A coil spring presses a copper contact leaf against the end of a fuse tube. This part is what the spring pushes back against. Heights are from the tube's axis.

It bolts behind an upright copper bar, 40 mm wide and 8 thick, whose top is at -67. Two M8 bolts at -79 and -99 go through part, leaf and bar. The leaf is 34 wide and 1.2 thick and lies between them. The bar bends away at -124, so stay above -120.

The spring is 21 mm across and sits at height 0. It pushes with 110 N at rest and about 150 N while the fuse is being opened. A 12 mm stem on its centre line slides through this part and tilts up to 4 degrees.

It lives outdoors, bolted to live metal. Make 3,000 a year.

The spring pushes 79 mm above the upper bolt, so the part is a cantilever: 150 × 79 = 12 Nm at the bolt hole. A flat 2 mm strip 48 wide has 26 mm³ left beside that hole and would see 460 MPa, far past the yield of mild steel.

Turning both edges forward makes a channel 13 mm deep with about 170 mm³, and the stress drops to 70 MPa. The sheet stays 2 mm thick.

The channel is 44 mm wide inside, so its sides pass the 40 mm bar and the leaf. It runs from -115 to +16, clear of the bar's bend and just past the spring. The upper corners are rounded to 7 mm.

The stem's hole is 14 mm, which leaves 1 mm all round for the tilt.

S235 is laser cut, bent twice and tumbled, then hot-dip galvanised for the weather.

The model, in CadQuery:

```python
"""Hood."""

import cadquery as cq

M8_HOLE = 9
HEAD_BOLTS = (-99, -79)
HOOD_W, HOOD_DEPTH, HOOD_T, HOOD_Z = 48, 13, 2, (-115, 16)
LEAF_T = 1.2
STEM_D = 12

HOOD_BACK = -LEAF_T - HOOD_T
HOOD_H = HOOD_Z[1] - HOOD_Z[0]

inside = (
    cq.Workplane("XY", origin=(HOOD_BACK + HOOD_T, 0, HOOD_Z[0]))
    .box(HOOD_DEPTH - HOOD_T, HOOD_W - 2 * HOOD_T, HOOD_H, centered=(False, True, False))
    .edges("|Z and <X")
    .fillet(HOOD_T)
)

hood = (
    cq.Workplane("XY", origin=(HOOD_BACK, 0, HOOD_Z[0]))
    .box(HOOD_DEPTH, HOOD_W, HOOD_H, centered=(False, True, False))
    .edges("|Z and <X")
    .fillet(2 * HOOD_T)
    .cut(inside)
    .faces(">X")
    .edges(">Z")
    .fillet(7)
)

hood = (
    hood.copyWorkplane(cq.Workplane("YZ"))
    .pushPoints([(0, z) for z in HEAD_BOLTS])
    .hole(M8_HOLE)
    .pushPoints([(0, 0)])
    .hole(STEM_D + 2)
)

result = hood
```
